The back of a left robotic hand needs a cover that a technician can take off first. Datum: hand axis at the arm's face; x to the little finger, y to the back, z to the fingertips.

It meets the front covers in the plane y 0. Their outline runs from x ±25.8 at z 27 to x −55 and 58 above z 87. Their tabs reach 2.5 mm behind that plane, 1.85 mm inside the outline, at z 77, 108 and 126. A trim ring ends at z 27.

M2 threads face back at x/y/z −47.5/8/93.5, 50.5/8/84.5, 0/19/32.6 and −8/22.2/182. Moving rods and their screws reach y 23.7. The fingers are 20 mm wide, with pivots at x/z −34.5/173, −8/182, 18.5/173 and 45/159, and swing to −15, 0, 15 and 30 degrees. Stay within y 30.

It sees only handling and knocks. 300 a year.

This is a large, thin cover with curved sides and stepped openings, and only 300 are wanted a year. A mould for it wouldn't pay, so it is laser-sintered in PA12 and painted. That also frees it from draft.

The outside lies at y 26 and the wall is 1.6 mm, so the inner face is at 24.4 in the middle, 0.7 mm behind the moving rods' screws. It curves forward toward the sides, which leaves 0.57 mm at the outermost of these screws, by the little finger. The same wall passes outside the front covers' tabs with 0.25 mm to spare, and these keep the seam in line. At the lower end of the z 77 tab on the little finger's side, where the outline draws in, only about 0.1 mm is left.

Four posts, 6.6 mm across, stand down to the threaded seats. Each has a well that sinks the screw's head and leaves a 1.4 mm floor under it.

At the top, openings give every knuckle room to swing. The little finger's is the widest, as it goes to 30 degrees, and it runs into its neighbour's. Behind the knuckles, from y 16.5 back, the shell rises as a cowl that covers the ends of the linkage. The edges stand 0.15 mm off the seam plane so that paint doesn't hold the covers apart.

The model, in CadQuery:

```python
"""Back shell."""

import math
import cadquery as cq

FINGERS = {"index": (-34.5, 188, 0), "middle": (-8, 197, 3), "ring": (18.5, 188, 6), "little": (45, 174, 11)}
FINGER_Y, SPREAD_DROP = 9, 15
CHASSIS_BACK = 8
SPREAD_RANGE = {"index": -15, "ring": 15, "little": 30}
TAIL_Y = 10.2
LEVER_THICK = 2
ROD_Y = FINGER_Y + TAIL_Y + LEVER_THICK
RING_Z = (22, 27)
RING_BORE = 38
OUTLINE = [(27, -25.8, 25.8, 2), (31, -27.5, 26.8, 2), (36, -33.5, 28.8, 2.2), (41, -39.5, 32.3, 2.5), (48, -46, 39.6, 3),
           (56, -51, 48.4, 3.6), (64, -53.5, 55.3, 4.2), (72, -54.8, 57.6, 4.7), (87, -55, 58, 5.4), (110, -55, 58, 6), (210, -55, 58, 6)]
PALM_TOP = [(-60, 175.5), (-46, 175.5, 3), (-42, 180.3, 4), (-23, 180.3, 2), (-20.5, 190, 3), (4, 190, 3), (6.5, 180, 2), (30, 180, 3),
            (34, 166, 2), (51.3, 166, 2.5), (52.3, 157.5, 1), (63, 157.5)]
COWL_TOP = [(-60, 175.5), (-49, 175.5, 3), (-44, 188, 5), (-24, 188, 4), (-19, 196, 5), (3, 196, 5), (8, 188, 4), (30, 188, 5),
            (37, 175, 4), (48, 175, 4), (52.3, 157.5, 1), (63, 157.5)]
BACK_DEPTH, COWL_Y, WALL, BACK_WALL, SHELL_GAP = 26, 16.5, 2, 1.6, 0.15
WRIST_SCREW_Z, SHELL_FLOOR = 32.6, 1.4
BACK_SCREWS = [(-47.5, 93.5, CHASSIS_BACK), (50.5, 84.5, CHASSIS_BACK), (0, WRIST_SCREW_Z, RING_BORE / 2),
               (FINGERS["middle"][0], FINGERS["middle"][1] - SPREAD_DROP, ROD_Y + 1)]
HEIGHTS = [27 + 4.5 * k for k in range(40)]


def outline(plane, corners):
    """Draws a closed wire through corners (u, v) or (u, v, radius) on a workplane."""
    points, ends = [cq.Vector(c[0], c[1], 0) for c in corners], []
    for k, (p, c) in enumerate(zip(points, corners)):
        if len(c) < 3:
            ends.append((p,))
            continue
        a, b = (points[k - 1] - p).normalized(), (points[(k + 1) % len(points)] - p).normalized()
        r, half = c[2], a.getAngle(b) / 2
        ends.append((p + a * (r / math.tan(half)), p + (a + b).normalized() * (r / math.sin(half) - r), p + b * (r / math.tan(half))))
    wire = plane.moveTo(ends[0][-1].x, ends[0][-1].y)
    for corner in ends[1:]:
        wire = wire.lineTo(corner[0].x, corner[0].y)
        if len(corner) > 1:
            wire = wire.threePointArc((corner[1].x, corner[1].y), (corner[2].x, corner[2].y))
    return wire.close()


def between(rows, at):
    """The row at this value of the first column, on smooth curves that never overshoot."""
    at = min(max(at, rows[0][0]), rows[-1][0])
    k = min(sum(r[0] <= at for r in rows), len(rows) - 1) - 1
    h = rows[k + 1][0] - rows[k][0]
    t, out = (at - rows[k][0]) / h, []
    for i in range(1, len(rows[0])):
        rates = [(rows[j + 1][i] - rows[j][i]) / (rows[j + 1][0] - rows[j][0]) for j in (max(k - 1, 0), k, min(k + 1, len(rows) - 2))]
        p, q = (2 * a * b / (a + b) if a * b > 0 else 0 for a, b in zip(rates, rates[1:]))
        out.append((1 + 2 * t) * (1 - t) ** 2 * rows[k][i] + t * (1 - t) ** 2 * h * p + t * t * (3 - 2 * t) * rows[k + 1][i] + t * t * (t - 1) * h * q)
    return out


def skin_point(turn, z):
    x0, x1, n = between(OUTLINE, z)
    c, s = math.cos(turn), math.sin(turn)
    r = (abs(c) ** n + abs(s) ** n) ** (-1 / n)
    return cq.Vector((x0 + x1) / 2 + (x1 - x0) / 2 * r * c, BACK_DEPTH * r * s, z)


def skin(inset=0.0):
    """The solid between the seam and the shell's outer face, or a face inset from it."""
    sections = []
    for z in HEIGHTS:
        points = []
        for k in range(21):
            turn = math.pi * k / 20
            p = skin_point(turn, z)
            run = skin_point(turn + 0.01, z) - skin_point(turn - 0.01, z)
            inward = cq.Vector(-run.y, run.x, 0).normalized()
            low, high = max(z - 2, HEIGHTS[0]), min(z + 2, HEIGHTS[-1])
            slope = (skin_point(turn, high) - skin_point(turn, low)).dot(inward) / (high - low)
            points.append(p + inward * (inset * min(math.hypot(1, slope), 1.7)))
        if inset:  # keeps the inner face clear of the seam where the shell is shallow
            points = [cq.Vector(p.x, max(p.y, 0.25 * min(k, 20 - k, 5)), z) for k, p in enumerate(points)]
        past = cq.Vector(0, -(1 + inset), 0)
        rim = [points[-1], points[-1] + past, points[0] + past, points[0]]
        sections.append(cq.Wire.assembleEdges([
            cq.Edge.makeSpline(points, parameters=list(range(21))),
            *[cq.Edge.makeLine(a, b) for a, b in zip(rim, rim[1:])],
        ]))
    return cq.Workplane(obj=cq.Solid.makeLoft(sections))


def below(top, y, inset=0):
    """The outline, at this y, of all that lies under a top edge."""
    wire = outline(cq.Workplane("XZ", origin=(0, y, 0)), [(top[0][0], 0), *top, (top[-1][0], 0)])
    return wire.offset2D(-inset) if inset else wire


def under_top(inset=0):
    """All that lies under the deck between the fingers and under the cowl behind the knuckles."""
    deck = below(PALM_TOP, COWL_Y + inset, inset).extrude(60)
    cowl = below(COWL_TOP, COWL_Y + inset, inset).extrude(-20)
    return deck.union(cowl)


def finger_openings(shell):
    """Cuts the room in which each knuckle swings; the little finger's runs into the ring finger's."""
    for name, (x, z, _) in FINGERS.items():
        swing = SPREAD_DROP * math.sin(math.radians(SPREAD_RANGE.get(name, 0)))
        x0 = x - 10.9 - 3.5 * (name == "little") + min(swing, 0)
        x1 = x + 10.9 + max(swing, 0)
        room = (
            cq.Workplane("XY")
            .box(x1 - x0, ROD_Y + 0.6 + 2.2, SPREAD_DROP + 9, centered=False)
            .edges("|Z")
            .fillet(1.5)
            .translate((x0, -2.2, z - SPREAD_DROP - 4))
        )
        shell = shell.cut(room)
    return shell


def screw_wells(shell, screws, wall=WALL):
    """Posts that stand on their seats (x, z, y), each with a well for a screw's head."""
    room = skin(wall - 0.5)
    for x, z, y in screws:
        post = cq.Workplane("XZ", origin=(x, y, z)).circle(6.6 / 2).extrude(-40)
        shell = shell.union(post.intersect(room))
    for x, z, y in screws:
        hole = cq.Workplane("XZ", origin=(x, y - 1, z)).circle(1.2).extrude(-(SHELL_FLOOR + 2))
        well = cq.Workplane("XZ", origin=(x, y + SHELL_FLOOR, z)).circle(2.2).extrude(-(40 - SHELL_FLOOR))
        shell = shell.cut(hole).cut(well)
    return shell


def make_back_shell():
    """The back of the hand."""
    shell = skin().intersect(under_top())
    shell = shell.cut(skin(BACK_WALL).intersect(under_top(WALL)))
    z0 = RING_Z[1] + 2 * SHELL_GAP
    shell = shell.intersect(
        cq.Workplane("XY").box(140, 50 - SHELL_GAP, 220 - z0, centered=False).translate((-70, SHELL_GAP, z0))
    )
    shell = finger_openings(shell)
    return screw_wells(shell, BACK_SCREWS, BACK_WALL)


result = make_back_shell()
```
